Two skids carry a 3.1 t outdoor transformer, and each is a pair of parallel beams with rollers between them; design one beam (2,000 a year), measured from its mid-length, from the rail, and outward from its roller-side face. It bears the tank's floor plate 85 above the rail over ±242, and on two of the four beams an 8 mm bracing plate stands at that height from 252 to 357, 16 out. At ±410, 60 above the rail, a 23.8 mm axle puts in 3.85 kN, half a roller's load; 5 mm cross plates, 60 high, close the 130 mm roller box at 345 and 475 and take the axle when the roller is turned, M12 bolts at ±465, 24 out, hold the beam to a plinth, and it may reach 550 either way.

The beam has to carry 3.85 kN out past the edge of the floor, give the axle a flat wall and leave a foot for the anchor bolts. A sawn length of 60 x 40 x 5 channel in S235 does all three, with its back to the roller and its flanges pointing away.

Beyond the floor it is a cantilever: 3850 x (410 - 242) = 647 N·m, over a section modulus of 11,850 mm³, gives 55 MPa before the bracing plate helps. The axle holes are 24.5, which leaves 0.7 of play. They sit 5 above mid-height, so the beam's underside runs 25 above the rail.

The anchor holes are 14 and pass through both flanges. At 24 from the back, a 24 mm washer lies wholly on the flange and 7 clear of the web. The length of 980 leaves 18 of metal beyond each hole. The end edges and the anchor holes' rims are broken by 0.4, because paint runs thin on a sharp edge.

The model, in FreeCAD:

```python
"""Skid channel. z = 0 is its mid-height, 55 above the rail."""

import FreeCAD as App
import Part
from FreeCAD import Vector

GAUGE = 820
ROLLER_D = 120
AXLE_HOLE = 24.5
SKID_L, SKID_H, SKID_W, SKID_T, SKID_Z = 980, 60, 40, 5, 25
AXLE_RISE = ROLLER_D / 2 - SKID_Z - SKID_H / 2  # above the skid's middle
ANCHOR_D, ANCHOR_OUT, ANCHOR_Y = 14, 24, 465
EDGE_BREAK = 0.4  # on the open cut edges of what is too large to tumble; dressed by hand before welding and painting
SIDES = (-1, 1)


def channel_section(height, width, wall):
    """The web's back lies on the Z axis, and the flanges point along X."""
    h = height / 2
    points = [
        (0, -h),
        (width, -h),
        (width, -h + wall),
        (wall, -h + wall),
        (wall, h - wall),
        (width, h - wall),
        (width, h),
        (0, h),
        (0, -h),
    ]
    return Part.Face(Part.makePolygon([Vector(x, 0, z) for x, z in points]))


def rims(shape):
    """The outer edges of a part's two end faces along Y."""
    box = shape.BoundBox
    return [
        e for e in shape.Edges
        if min(abs(e.CenterOfMass.y - box.YMin), abs(e.CenterOfMass.y - box.YMax)) < 0.01
    ]


section = channel_section(SKID_H, SKID_W, SKID_T)
section.translate(Vector(0, -SKID_L / 2, 0))
part = section.extrude(Vector(0, SKID_L, 0))
part = part.makeChamfer(EDGE_BREAK, rims(part))

anchor_holes = [
    Part.makeCylinder(ANCHOR_D / 2, SKID_H + 2, Vector(ANCHOR_OUT, s * ANCHOR_Y, -SKID_H / 2 - 1))
    for s in SIDES
]
part = part.cut(anchor_holes)
part = part.makeChamfer(EDGE_BREAK, [e for e in part.Edges if isinstance(e.Curve, Part.Circle)])

axle_holes = [
    Part.makeCylinder(AXLE_HOLE / 2, SKID_T + 2, Vector(-1, s * GAUGE / 2, AXLE_RISE), Vector(1, 0, 0))
    for s in SIDES
]
part = part.cut(axle_holes)

result = part
Part.show(result)
```
